A drill press vise needs 4,000 moving jaws a year. Heights here are from the ways, lengths back from the seat of the jaw's plate. The jaw slides on two ways beside a 49 mm slot, whose rails are 11 mm thick; a keeper screwed below must clear them by 0.1 mm, with M8 screws at 8 mm (32 mm apart) and 31 mm (28 mm apart). At the rear stop the slot continues under a bridge, with 0.5 mm of headroom above the ways. A screw pushes with 7 kN at 16 mm height. Its tip is 15.7 mm in diameter and 20 mm long, with a 0.5 mm chamfer at its end and a 22 mm thread behind; an M8 dog-point screw from above must reach a groove 7.75 to 15.25 mm from the tip's end. The plate, 125 x 44 x 12 mm, has M8 threads at 20 mm height, 36 mm each side, and must hang clear of the ways. Work may load it at 44.5 mm.

The shape is a wall, a foot and a boss with flat sliding faces, so it is sand cast in grey iron and milled. The recesses beside the boss open upward, which lets the pattern draw, and to the back, which lets a key reach the plate screws.

A tongue 48.9 mm wide and about 60 mm long steers the jaw with 0.1 mm of play. It is 11.1 mm deep, so the keeper can be tightened hard against it. Behind the jaw its top lies 1 mm below the ways and passes under the bridge.

The socket is 16 mm wide and 22 mm deep, and its flat floor takes 41 MPa. A 23 mm mouth, 3 mm deep, lets the start of the thread in.

The wall is 13.5 mm thick at its foot. With work at the top edge, it alone sees about 36 MPa above the screw heads. The tongue's nose forms a ledge 0.5 mm above the ways that carries the plate, with an undercut in its corner.

The part in FreeCAD (millimetres):

```python
"""Sliding jaw. The ways are at z = 30 and the seat of the plate at y = 0; the back of the jaw lies toward -y."""

import FreeCAD as App
import Part
from FreeCAD import Vector
from math import cos, degrees, radians, sin, tan

DRAFT = 1.5
STOCK = 2.5  # left on cast faces that are machined
JAW_EDGE_R = 1.5
COVE_R = 3
WAY_Z = 30
JAW_TOP_Z = 69
SLOT_W = 49
RUNNER_Z = 19
PLATE_SCREW_PITCH, PLATE_SCREW_Z = 72, 50
JAW_W, JAW_L = 119, 39
WALL_T, RIB_T = 13.5, 9
FOOT_Z, RIB_Z = 41.5, 44.5
BOSS_R, BOSS_DRAFT = 22, 5
TONGUE_L, TONGUE_TOP_Z, TONGUE_R = 56, 29, 1.2
PLAY = 0.1  # of the tongue in the slot, and of the keeper under the runners
RELIEF_W, RELIEF_DEPTH = 11, 2
LEDGE_L, LEDGE_Z = 4.5, WAY_Z + 0.5  # the tongue's nose carries the plate clear of the ways
UNDERCUT_W, UNDERCUT_DEPTH = 4.8, 0.5  # frees the plate's edge in the corner of the ledge
MOUTH_D, MOUTH_DEPTH = 23, 3
SOCKET_D, SOCKET_DEPTH = 16, 22  # packed with grease
RETAINER_Y = 11  # from the back of the boss
KEEPER_ROWS = ((32, -8), (28, -31))  # pitch and y; unequal, so the keeper fits one way only
KEEPER_THREAD, KEEPER_DRILL = 15, 19
SCREW_Z = 46
M8 = 8
M8_CORE = 6.8
M8_CLEAR = 9
COUNTERBORE_D = 14
MOVING_GRIP = 5.5
SLOPE = tan(radians(DRAFT))
TONGUE_W, TONGUE_Z = SLOT_W - PLAY, RUNNER_Z - PLAY
SIDES = (-1, 1)
KEEPER_HOLES = [(s * pitch / 2, y) for pitch, y in KEEPER_ROWS for s in SIDES]
X, Y, Z = Vector(1, 0, 0), Vector(0, 1, 0), Vector(0, 0, 1)


def prism(points, direction):
    """A closed polygon, extruded."""
    return Part.Face(Part.makePolygon(points + points[:1])).extrude(direction)


def drafted_block(width, length, y, z, height):
    """A block centred on (0, y) that narrows by the draft away from z; a negative height goes down."""
    h = abs(height)
    w, l, inset = width / 2, length / 2, h * SLOPE
    block = Part.makeWedge(-w, 0, -l, inset - l, inset - w, w, h, l, l - inset, w - inset)
    block.Placement = App.Placement(Vector(0, y, z), App.Rotation(X, 90 if height > 0 else -90))
    return block


def creases(part, above):
    """The sharp edges of a casting that reach above a height."""
    found = []
    for edge in part.Edges:
        faces = part.ancestorsOfType(edge, Part.Face)
        if len(faces) < 2 or edge.BoundBox.ZMax <= above:
            continue
        middle = edge.valueAt((edge.FirstParameter + edge.LastParameter) / 2)
        a, b = (face.normalAt(*face.Surface.parameter(middle)) for face in faces)
        if degrees(a.getAngle(b)) > 5:
            found.append(edge)
    return found


def jaw_pattern():
    """The sliding jaw as cast, parted under its soles, with stock on soles, tongue, ledge and plate seat."""
    parting, side = WAY_Z - STOCK, JAW_W / 2 - RIB_T
    # The recesses on both sides of the boss, with their coves
    top, top_z = side + JAW_L * SLOPE, FOOT_Z + JAW_L
    c, s = BOSS_R * cos(radians(BOSS_DRAFT)), BOSS_R * sin(radians(BOSS_DRAFT))
    foot_right, right = Vector(c + s, 0, SCREW_Z + s - c), Vector(c, 0, SCREW_Z + s)
    foot_left, left = Vector(-c - s, 0, SCREW_Z + s - c), Vector(-c, 0, SCREW_Z + s)
    outline = Part.Wire([
        Part.LineSegment(foot_right, right).toShape(),
        Part.Arc(right, Vector(0, 0, SCREW_Z + BOSS_R), left).toShape(),
        Part.LineSegment(left, foot_left).toShape(),
        Part.LineSegment(foot_left, foot_right).toShape(),
    ])
    boss = Part.Face(outline).extrude(Y * -TONGUE_L)
    behind_wall = prism(
        [Vector(-JAW_W, y, z) for y, z in ((-TONGUE_L, FOOT_Z), (-WALL_T, FOOT_Z),
                                           (-WALL_T + JAW_L * SLOPE, top_z), (-TONGUE_L, top_z))],
        X * (2 * JAW_W),
    )
    recess = prism(
        [Vector(x, 0, z) for x, z in ((-side, FOOT_Z), (side, FOOT_Z), (top, top_z), (-top, top_z))],
        Y * -TONGUE_L,
    )
    recess = recess.cut(boss).common(behind_wall)
    wall = max(recess.Faces, key=lambda face: face.CenterOfMass.y)
    coves = [edge for edge in wall.Edges if edge.BoundBox.ZMin < top_z - 1]
    coves += [edge for edge in recess.Edges if edge.BoundBox.ZMax < FOOT_Z + 0.1 and edge.BoundBox.YLength > 1]
    recess = recess.makeFillet(COVE_R, coves)

    pattern = drafted_block(JAW_W, JAW_L + STOCK, (STOCK - JAW_L) / 2, parting, JAW_TOP_Z - parting)
    # Sloping ribs at the sides
    slope = prism(
        [Vector(side - RIB_T, y, z) for y, z in ((-JAW_L, RIB_Z), (-WALL_T, JAW_TOP_Z), (-JAW_L, JAW_TOP_Z))],
        X * JAW_W,
    )
    pattern = pattern.cut(slope).cut(slope.mirror(Vector(0, 0, 0), X)).cut(recess)
    pattern = pattern.makeFillet(JAW_EDGE_R, creases(pattern, WAY_Z))
    # Tongue
    tongue = drafted_block(
        TONGUE_W + 2 * STOCK, TONGUE_L + LEDGE_L + STOCK, (LEDGE_L + STOCK - TONGUE_L) / 2, parting, TONGUE_Z - WAY_Z
    )
    # Its nose
    nose = drafted_block(TONGUE_W + 2 * STOCK, 2 * (LEDGE_L + STOCK), 0, parting, LEDGE_Z + STOCK - parting)
    # Its top behind the jaw, with a rounded end and a cove
    tail = prism(
        [Vector(-TONGUE_W / 2 - 1, y, z) for y, z in (
            (-TONGUE_L, parting), (-JAW_L + 1, parting), (-JAW_L + 1, WAY_Z + 1), (-JAW_L + 0.1, WAY_Z + 1),
            (-JAW_L, TONGUE_TOP_Z), (-TONGUE_L, TONGUE_TOP_Z))],
        X * (TONGUE_W + 2),
    )
    rounded = [edge for edge in tail.Edges
               if edge.BoundBox.XLength > 1 and abs(edge.CenterOfMass.z - TONGUE_TOP_Z) < 0.1]
    tail = tail.makeFillet(TONGUE_R, rounded)
    return pattern.fuse(tongue).fuse(nose).fuse(tail).removeSplitter()


# Soles, reliefs and tongue
flank, relief = TONGUE_W / 2, TONGUE_W / 2 + RELIEF_W
half = [(flank, TONGUE_Z), (flank, WAY_Z + RELIEF_DEPTH), (relief, WAY_Z + RELIEF_DEPTH),
        (relief, WAY_Z), (JAW_W, WAY_Z), (JAW_W, 2 * JAW_TOP_Z)]
profile = half + [(-x, z) for x, z in reversed(half)]
machined = prism([Vector(x, 2 * JAW_L, z) for x, z in profile], Y * (-4 * JAW_L))
jaw = jaw_pattern().common(machined)

# Plate seat with its ledge and undercut
ledge_w = TONGUE_W + RELIEF_W
ledge = Part.makeBox(ledge_w, LEDGE_L, LEDGE_Z, Vector(-ledge_w / 2, 0, 0))
seat = Part.makeBox(2 * JAW_W, JAW_L, 2 * JAW_TOP_Z, Vector(-JAW_W, 0, 0)).cut(ledge)
end, r = ledge_w / 2, UNDERCUT_W / 2
low_left, low_right = Vector(-end, 0, LEDGE_Z), Vector(end, 0, LEDGE_Z)
high_left, high_right = Vector(-end, 0, LEDGE_Z + UNDERCUT_W), Vector(end, 0, LEDGE_Z + UNDERCUT_W)
slot = Part.Wire([
    Part.LineSegment(low_left, low_right).toShape(),
    Part.Arc(low_right, Vector(end + r, 0, LEDGE_Z + r), high_right).toShape(),
    Part.LineSegment(high_right, high_left).toShape(),
    Part.Arc(high_left, Vector(-end - r, 0, LEDGE_Z + r), low_left).toShape(),
])
undercut = Part.Face(slot).extrude(Y * -UNDERCUT_DEPTH)
jaw = jaw.cut(seat).cut(undercut)

# Socket for the lead screw, and the tapped hole of its retaining screw
socket = Part.makeCylinder(SOCKET_D / 2, SOCKET_DEPTH, Vector(0, SOCKET_DEPTH - JAW_L, SCREW_Z), -Y)
mouth = Part.makeCylinder(MOUTH_D / 2, MOUTH_DEPTH, Vector(0, MOUTH_DEPTH - JAW_L, SCREW_Z), -Y)
retainer = Part.makeCylinder(M8 / 2, JAW_TOP_Z, Vector(0, RETAINER_Y - JAW_L, SCREW_Z), Z)
jaw = jaw.cut(socket).cut(mouth).cut(retainer)

# Sunk screws of the plate
for s in SIDES:
    x = s * PLATE_SCREW_PITCH / 2
    clearance = Part.makeCylinder(M8_CLEAR / 2, MOVING_GRIP, Vector(x, 0, PLATE_SCREW_Z), -Y)
    counterbore = Part.makeCylinder(COUNTERBORE_D / 2, WALL_T, Vector(x, -MOVING_GRIP, PLATE_SCREW_Z), -Y)
    jaw = jaw.cut(clearance).cut(counterbore)

# Tapped holes for the keeper
for x, y in KEEPER_HOLES:
    jaw = jaw.cut(Part.makeCylinder(M8 / 2, KEEPER_THREAD, Vector(x, y, TONGUE_Z), Z))
    jaw = jaw.cut(Part.makeCylinder(M8_CORE / 2, KEEPER_DRILL, Vector(x, y, TONGUE_Z), Z))

result = jaw.removeSplitter()
Part.show(result)
```
